- Closes a grinder's gear case and carries the motor.
- Datum: output axis and the case's rear rim; rearward positive, positions as (across, up).
- Case: opening about 94.6 × 173.6 mm with corners of radius 36.8, centred at (0, −40.5); screws at (±41.5, 40) and (±41.5, −121).
- Rear bush on the output axis: 18 mm outside, 9 long, with a 24 × 3 flange in front of it, from −12 to −9; 70 N. The 12 mm shaft in it ends at 1.
- Gear pins, 6 mm at (10.2, −90.3) and 8 mm at (−8.7, −52.3), end at −5; gear hubs end at −15. The pins are already fixed in the case.
- Motor: 0.82 kg, axis (12.4, −49.2), face at 3. Its bridge is 21 × 60 mm with M4 holes on 12 × 51. A 16.6 mm pinion is already on its shaft.
- Air guide: screws at (34.8, −1.2) and (−10, −97.3), seat at 17.
- Housing's rear cover: screws at (±18, 39) and (±28, −104), seat at 40.
- Beside a hot motor. 100,000 yearly.

Next to the motor the plastic must stay stiff when warm and not feed a fire, so I use flame-retardant polyamide with 30 % glass. A 3 mm plate puts the motor's face where it belongs. A rim 3 mm deep enters the case with 0.15 mm of play a side and laps the joint. It doesn't locate the cover: the gear pins do, as they enter their seats first and have only 0.05 mm a side there.

The pins are fixed already, so their seats here are reamed 0.1 mm over size, both in one set-up to hold the spacing. A funnel at each mouth finds the pin as the cover closes. The bush is pressed between six ribs that crush.

An 18 mm hole passes the motor's pinion. Round it a frame 2.5 mm high holds the bridge with 0.1 mm a side, so the four screws needn't locate it.

Two posts carry the air guide and four longer ones the housing's rear cover. The long ones are cored from the front, which keeps their walls even.

CAD program (FreeCAD, mm):

```python
"""Gear cover. Reamed: both pins' seats are finished in one set-up.

The case's rear rim, the brief's datum, lies at z = 105 here; x is across, y up and z rearward.
"""

import FreeCAD as App
import Part
from FreeCAD import Vector
from math import cos, radians, sin, tan

POST_D = 9
CASE_FRONT, CASE_BACK, CASE_WALL, CASE_DRAFT = 27.5, 105, 3, 0.6
CASE, CASE_R, CASE_AT = (93, 172), 36, -40.5
CASE_SCREWS = [(u, v) for u in (-41.5, 41.5) for v in (40, -121)]
TUNNELS, TUNNEL_AT = [(-18, 39), (18, 39), (-28, -104), (28, -104)], 145
PILOT, CLEAR = 3.3, 4.5  # for tapping screws 4.2
REAR_BUSH = (12, 18, 12, 24, 3)
REAR_SEAT = 96
GEAR_PINS, PIN_PLAY, GEAR_PIN_L, GEAR_PIN_AT, HUB_WALL, HUB_ENDS = (6, 8), 0.1, 70, 30, 2.5, (39.2, 90)  # for the first and the second gear
HUB_PLAY, CRUSH = 0.35, 0.25  # at each end of a hub; how tight a seat's ribs are
PIN_FLOORS = (GEAR_PIN_AT - 0.2, GEAR_PIN_AT + GEAR_PIN_L + 0.7)
CORE_STOCK, REAM_STOCK, REAM_SHORT = 1.2, 0.2, 0.5  # how far under size the pins' seats are cored, and milled; how far off the floor the reamer stops
MOTOR_FACE = CASE_BACK + CASE_WALL
STAGES = ((1, 14, 68, 0.3, 80.5, 88.5), (1.25, 12, 56, 0.4, 65.5, 79), (2, 10, 43, 0.4, 40, 64))
LINES = (87, -63.5, -99.5)  # the way from each wheel to its pinion
MOTOR_F = 60
MOTOR_ARM = 21
MOTOR_HOLES = (51, 12)
GUIDE_X = (122, 215.5)
EAR_R = 53
EAR_TURN = 65


def slope(angle):
    return tan(radians(angle))


def polar(r, angle, centre=(0, 0)):
    return centre[0] + r * cos(radians(angle)), centre[1] + r * sin(radians(angle))


def centres(stage):
    return stage[0] * (stage[1] + stage[2]) / 2


SECOND_AT = polar(centres(STAGES[2]), LINES[2])
FIRST_AT = polar(centres(STAGES[1]), LINES[1], SECOND_AT)
MOTOR_AT = polar(centres(STAGES[0]) + 0.12, LINES[0], FIRST_AT)  # room for the mouldings' scatter
GUIDE_SCREWS = [polar(EAR_R, EAR_TURN + turn, MOTOR_AT) for turn in (0, 180)]


def peg(places, d0, d1, z0, z1):
    """A round boss or hole from z0 to z1, at each of the places."""
    pegs = []
    for x, y in places:
        if d0 == d1:
            pegs.append(Part.makeCylinder(d0 / 2, z1 - z0, Vector(x, y, z0)))
        else:
            pegs.append(Part.makeCone(d0 / 2, d1 / 2, z1 - z0, Vector(x, y, z0)))
    return pegs[0] if len(pegs) == 1 else Part.makeCompound(pegs)


def pilot_hole(places, mouth, end):
    """A cored hole for a tapping screw."""
    sizes = sorted([(mouth, PILOT + 0.12), (end, PILOT + 0.12 - 2 * abs(end - mouth) * slope(0.55))])
    return peg(places, sizes[0][1], sizes[1][1], sizes[0][0], sizes[1][0])


def block(centre, width, length, z0, z1, r=0):
    """A block from z0 to z1 about the centre, its upright edges rounded to r."""
    box = Part.makeBox(width, length, z1 - z0, Vector(centre[0] - width / 2, centre[1] - length / 2, z0))
    if r == 0:
        return box
    upright = [e for e in box.Edges if abs(e.tangentAt(e.FirstParameter).z) > 0.9]
    return box.makeFillet(r, upright)


def case_block(z, grow, height):
    """A block on the gear room's outline at z, grown by so much."""
    grow += (z - CASE_FRONT) * slope(CASE_DRAFT)
    z0, z1 = sorted((z, z + height))
    return block((0, CASE_AT), CASE[0] + 2 * grow, CASE[1] + 2 * grow, z0, z1, CASE_R + grow)


def ribbed_seat(d, z0, z1, ribs):
    """The room for a bush that is pressed in: a close bore with ribs that crush."""
    places = [polar((d - CRUSH) / 2 + 0.8, 30 + i * 360 / ribs) for i in range(ribs)]
    crush_ribs = peg(places, 1.6, 1.6, z0, z1)
    return Part.makeCylinder(d / 2 - 0.03, z1 - z0, Vector(0, 0, z0)).cut(crush_ribs)


def pin_seat(place, d, mouth, floor, cored):
    """The room for a gear pin's end: reamed to a step near its floor, or only cored."""
    if cored:
        return peg([place], d - CORE_STOCK, d - CORE_STOCK - 0.2, mouth, floor - REAM_SHORT)
    reamed = peg([place], d, d, mouth, floor - REAM_SHORT)
    return reamed.fuse(peg([place], d - REAM_STOCK, d - REAM_STOCK, mouth, floor))


cored = False

cover = case_block(CASE_BACK, CASE_WALL, CASE_WALL).fuse(
    peg(CASE_SCREWS, POST_D + 2, POST_D + 2, CASE_BACK, MOTOR_FACE)
)
register = case_block(CASE_BACK, -0.15, -3).cut(case_block(CASE_BACK, -2.2, -3))
cover = (
    cover.fuse(register)
    .fuse(peg([(0, 0)], REAR_BUSH[3], REAR_BUSH[3] + 0.3, REAR_SEAT, CASE_BACK))
    .cut(ribbed_seat(REAR_BUSH[1], REAR_SEAT, MOTOR_FACE, 6))
)

for place, pin in zip((FIRST_AT, SECOND_AT), GEAR_PINS):
    cover = (
        cover.fuse(peg([place], pin + 2 * HUB_WALL + 0.5, pin + 2 * HUB_WALL + 1, HUB_ENDS[1] + HUB_PLAY, CASE_BACK))
        .cut(peg([place], pin + 1.4, pin - 0.2, HUB_ENDS[1], HUB_ENDS[1] + 1.5))  # a funnel finds the pin
        .cut(peg([place], pin - 2.5, pin - 2.7, GEAR_PIN_AT + GEAR_PIN_L, CASE_BACK + 0.5))
        .cut(pin_seat(place, pin + PIN_PLAY, HUB_ENDS[1], PIN_FLOORS[1], cored))
    )

# a frame locates the motor's bridge
frame = block(MOTOR_AT, MOTOR_ARM + 4.2, MOTOR_F + 4.2, MOTOR_FACE, MOTOR_FACE + 2.5, 2).cut(
    block(MOTOR_AT, MOTOR_ARM + 0.2, MOTOR_F + 0.2, MOTOR_FACE, MOTOR_FACE + 2.5)
)
motor_holes = peg(
    [
        (MOTOR_AT[0] + u * MOTOR_HOLES[1] / 2, MOTOR_AT[1] + v * MOTOR_HOLES[0] / 2)
        for u in (-1, 1)
        for v in (-1, 1)
    ],
    4.3,
    4.3,
    CASE_BACK,
    MOTOR_FACE,
)
cover = (
    cover.fuse(frame)
    .cut(peg([MOTOR_AT], 18, 18, CASE_BACK, MOTOR_FACE))
    .cut(motor_holes)
)

cover = (
    cover.fuse(peg(TUNNELS, 10.6, 9.6, MOTOR_FACE, TUNNEL_AT))
    .cut(peg(TUNNELS, 5.8, 5.2, CASE_BACK, TUNNEL_AT - 15))
    .cut(pilot_hole(TUNNELS, TUNNEL_AT, TUNNEL_AT - 15))
    .fuse(peg(GUIDE_SCREWS, POST_D + 0.4, POST_D, MOTOR_FACE, GUIDE_X[0]))
    .cut(pilot_hole(GUIDE_SCREWS, GUIDE_X[0], MOTOR_FACE))
    .cut(peg(CASE_SCREWS, CLEAR, CLEAR, CASE_BACK, MOTOR_FACE))
)

result = cover.removeSplitter()
Part.show(result)
```
